- An arm on each side of a warehouse vehicle, with a driven wheel in front and a caster behind. It rocks 4° each way about a 25 mm pin.
- Datum: the wheel's axle, 75 mm above the floor.
- Pin: 130 mm behind, 13 above.
- Gearbox on the inner face: 60 mm pilot, 6 high; four M8 on a 90 circle, turned half a degree. Its shaft is 35 mm thick where it passes the arm. It must come out downward with the arm in place.
- Caster plate: 10 mm steel, underside 20 above; its tongue ends 228 behind.
- A cross bar under the pin reaches up to 25 below the axle. The bed overhead is 65 above and must stop the swing.
- Wheel load: 2.1 kN, 34 mm outside the arm's middle.
- 400 a year, right and left.

All interfaces lie in or across one plane, so the arm can be a flat profile: 12 mm S235, laser-cut. Every hole goes right through, and the same piece serves both sides.

At the pin the arm is 65 mm high. The wheel's 2.1 kN at 130 mm gives 273 N m there, or about 39 MPa at the lower edge under the bore. Twist sets the thickness: 2.1 kN at 34 mm turns the arm by about 0.1° between gearbox and pin, and half the thickness would give eight times that.

The gearbox's pilot seat is open below through a fork 37 mm wide. Pushed inward off its pilot, the gearbox drops out with its 35 mm shaft.

A slot in the tail, 27 mm long, takes the caster plate's tongue for welding. The pilot and pin bores are cut small and finished together afterwards, so that welding can't shift them. Two round horns on the top edge meet the bed at 4°.

The model, in CadQuery:

```python
"""Rocker."""

import math
import cadquery as cq


def sin(angle):
    return math.sin(math.radians(angle))


def cos(angle):
    return math.cos(math.radians(angle))


def circle_of(d, count, first=0):
    return [(d / 2 * cos(first + 360 * k / count), d / 2 * sin(first + 360 * k / count)) for k in range(count)]


CLEAR = {3: 3.4, 4: 4.5, 5: 5.5, 6: 6.6, 8: 9, 10: 11, 12: 13.5}
WHEEL_D = 150
CASTER_Y = 300
CASTER_H = 95
PAD_T = 10
PAD_LAP = 27
PAD_REACH = 72
ARM_T = 12
ARM_TOP = 125
ARM_JAW = 83
ARM_BELLY = 60
ARM_NOSE = 45
PIVOT_Y = -130
PIVOT_Z = 88
ROCK = 4
PIN_D = 25
FORK_W, FORK_LEAD = 37, 2  # a gearbox's seat is open below for its shaft: pushed 7 inward off its pilot, the gearbox drops out through the wheel well
TAIL_HORN_ARM = 80
NOSE_HORN_ARM = 160
HORN_R = 6
GEAR_PILOT = 60
GEAR_CIRCLE = 90
MOTOR_DIP = 0.5  # a wheel's motor points so many degrees down, and its tail clears the bed as its rocker rises
ROCKER_SCREWS = circle_of(GEAR_CIRCLE, 4, 45 - MOTOR_DIP)
BED_Z = 140
AXLE_Z = WHEEL_D / 2


def pad_slot(end, way):
    """The fork in an arm's end that takes a caster pad."""
    points = [(end, CASTER_H), (end + way * PAD_LAP, CASTER_H), (end + way * PAD_LAP, CASTER_H + PAD_T + 0.2), (end, CASTER_H + PAD_T + 0.2)]
    return cq.Workplane("XY").polyline(points).close().extrude(ARM_T, both=True)


def horns(pivot, arms):
    """Each reaches the bed as the arm comes to the end of its swing."""
    centers = []
    for arm in arms:
        tip = PIVOT_Z + (BED_Z - HORN_R - PIVOT_Z - abs(arm) * sin(ROCK)) / cos(ROCK)
        centers.append((pivot + arm, tip - HORN_R))
    return cq.Workplane("XY").pushPoints(centers).slot2D(4 * HORN_R, 2 * HORN_R, 90).extrude(ARM_T / 2, both=True)


def make_rocker(stock=0):
    """Drawn flat: x is forward, y is up, and the origin lies on the floor, 75 below the wheel's axle. Its two bores are smaller by stock until they are finished."""
    end, chin = PAD_REACH - PAD_LAP - CASTER_Y, AXLE_Z - ARM_NOSE
    prong = [(FORK_W / 2 + FORK_LEAD, chin), (FORK_W / 2, chin + FORK_LEAD), (FORK_W / 2, AXLE_Z)]
    corners = [(ARM_NOSE, chin), (ARM_NOSE, ARM_TOP), (end, ARM_TOP), (end, ARM_JAW), (PIVOT_Y - 40, ARM_BELLY), (PIVOT_Y + 35, ARM_BELLY), (-ARM_NOSE, chin)]
    fork = cq.Workplane("XY").polyline(prong + [(-u, v) for u, v in reversed(prong)]).close().extrude(ARM_T, both=True)
    return (
        cq.Workplane("XY")
        .polyline(corners)
        .close()
        .extrude(ARM_T / 2, both=True)
        .edges("|Z")
        .fillet(6)
        .union(horns(PIVOT_Y, (-TAIL_HORN_ARM, NOSE_HORN_ARM)))
        .cut(pad_slot(end, 1))
        .cut(fork)
        .faces(">Z")
        .workplane(origin=(0, 0, 0))
        .pushPoints([(0, AXLE_Z)])
        .hole(GEAR_PILOT + 0.04 - stock)
        .pushPoints([(x, AXLE_Z + y) for x, y in ROCKER_SCREWS])
        .hole(CLEAR[8])
        .pushPoints([(PIVOT_Y, PIVOT_Z)])
        .hole(PIN_D - stock)
    )


result = make_rocker()
```
